Between a robot's wrist flange and its tool changer, this part is the only barrier to a live 12 kV tool: 120 mm through air and 240 mm over surfaces to the arm's metal, in dry weather. With z from the flange's face, the flange has a 63 mm nose back to z -17, then 86 mm to z -30, a 6 mm dowel standing 5 mm proud on a 50 mm circle, four M6 screws on a 46 mm circle reaching to z 12.5, the first 22.5° anticlockwise from the dowel as seen from the tool, and six radial screws at z -24.8, the first 30° from the dowel, that must stay reachable; the changer, 74 mm across, has a 31.5 mm pilot, 4 mm long, and four M6 on a 50 mm circle, one of them in line with the dowel, that go 12.5 mm deep. A sleeve, 102 mm outside and 97 mm inside (99 below z -12), will be bonded round it from z -27 up to z 16, the joint's cover leaves 95 mm below z -27.5, 10 kg and 60 N m hang on it, the changer may stand no further out than z 95, and 60 are needed a year.

In 95 mm of length, a smooth body can't give 240 mm of surface, so the path has to be folded. My body is 83 long and 70 across, with two sheds of 96 and, inside the sleeve, four ribs of 90. A bell carries on over the flange to z -30.

Along the axis I count 95, on the sheds 52, on the ribs 73, over the bell 13 and round its rim 24: 257 in all. Through air it is 121, with the sleeve bonded.

Eight M6 holes, 17 deep, are blind, and 58 mm lies between opposing screw tips. The thinnest wall over the flange's nose is 4.45. Six notches in the bell's rim reach the radial screws and are potted afterwards.

G10 laminate takes threads: 60 N m puts about 650 N on each of two screws. It is turned from bar, which needs no mould, then notched, drilled and coated with silicone against moisture.

The model, in CadQuery:

```python
"""Wrist insulator. One body with blind holes only. Its bell covers the tool flange down to the joint's gap, and centres on the flange's nose."""

import cadquery as cq

EASY = 0.1
FLANGE_STEP = 92
JOINT_GAP = 2
COVER, COVER_NECK, NECK = 102, 94, 86  # diameters of barrel and branch, over the cover and over the housing
FRONT = 60  # from the branch's axis to the output face and the cap's edge
SPIGOT_D, SPIGOT_SCREWS = 72, 6
FLANGE_D, FLANGE_CIRCLE, FLANGE_RECESS, FLANGE_NOSE = 63, 50, 31.5, 17  # ISO 9409-1-50-4-M6; the nose's length
FLANGE_LENGTH = FLANGE_STEP - FRONT - JOINT_GAP
INSULATOR_D, INSULATOR, SHED_D, SHED_THICK, SHEDS, FLANGE_COVER_END = 70, 83, 96, 4, (47, 61), 16
RIB_ROOT, RIB_D, RIB_THICK, RIB_PITCH, RIBS = 72, 90, 2, 7, 4  # the insulator's creepage ribs inside the flange cover
BELL_D = 98.7
BELL_TOP = FLANGE_COVER_END - RIBS * RIB_PITCH
BELL_PLAY = 0.5
INSULATOR_CIRCLE = 46
INSULATOR_TAPPED = 17
WELL_WIDTH, WELL_TOP = 11, -19.5  # notches in the bell's rim that pass the flange's radial screws
LEAD = 0.5


def shed(root, d, z, thick):
    return [(root, z - thick), (d, z - thick), (d, z), (root, z)]


rim, nose, bore, shoulder = -FLANGE_LENGTH, FLANGE_D + EASY, NECK + BELL_PLAY, BELL_PLAY - FLANGE_NOSE
bell = [(nose, 0), (nose, shoulder), (bore, shoulder), (bore, rim), (COVER_NECK, rim), (COVER_NECK, WELL_TOP), (BELL_D, WELL_TOP), (BELL_D, BELL_TOP),
        (RIB_ROOT, BELL_TOP)]
ribs = [p for k in range(1, RIBS + 1) for p in shed(RIB_ROOT, RIB_D, BELL_TOP + k * RIB_PITCH, RIB_THICK)]
sheds = [p for z in SHEDS for p in shed(INSULATOR_D, SHED_D, z + SHED_THICK / 2, SHED_THICK)]
profile = [(0, 0), *bell, *ribs[:-1], (INSULATOR_D, FLANGE_COVER_END), *sheds, (INSULATOR_D, INSULATOR), (FLANGE_RECESS, INSULATOR),
           (FLANGE_RECESS, INSULATOR - 5), (0, INSULATOR - 5)]

# square outside corners that get a lead-in chamfer: diameter, z
corners = [(nose, shoulder), (bore, rim), (COVER_NECK, rim), (BELL_D, WELL_TOP), (INSULATOR_D, INSULATOR), (FLANGE_RECESS, INSULATOR)]

body = (
    cq.Workplane("XZ")
    .polyline([(d / 2, z) for d, z in profile])
    .close()
    .revolve(360, (0, 0), (0, 1))
    .edges("%CIRCLE")
    .filter(lambda e: any(abs(2 * e.radius() - d) < 0.01 and abs(e.Center().z - z) < 0.01 for d, z in corners))
    .chamfer(LEAD)
)

wells = (
    cq.Workplane("XY", origin=(0, 0, rim))
    .polarArray((SPIGOT_D + COVER) / 4, 180 / SPIGOT_SCREWS, 360, SPIGOT_SCREWS)
    .rect((COVER - SPIGOT_D) / 2, WELL_WIDTH)
    .extrude(WELL_TOP - rim)
)

insulator_screws = cq.Workplane("XY").polarArray(INSULATOR_CIRCLE / 2, 22.5, 360, 4).circle(6 / 2).extrude(INSULATOR_TAPPED)
tool_screws = (
    cq.Workplane("XY", origin=(0, 0, INSULATOR))
    .polarArray(FLANGE_CIRCLE / 2, 0, 360, 4)
    .circle(6 / 2)
    .extrude(-INSULATOR_TAPPED)
)
pin = cq.Workplane("XY").center(FLANGE_CIRCLE / 2, 0).circle(6.1 / 2).extrude(7)

result = body.cut(wells).cut(insulator_screws).cut(tool_screws).cut(pin)
```
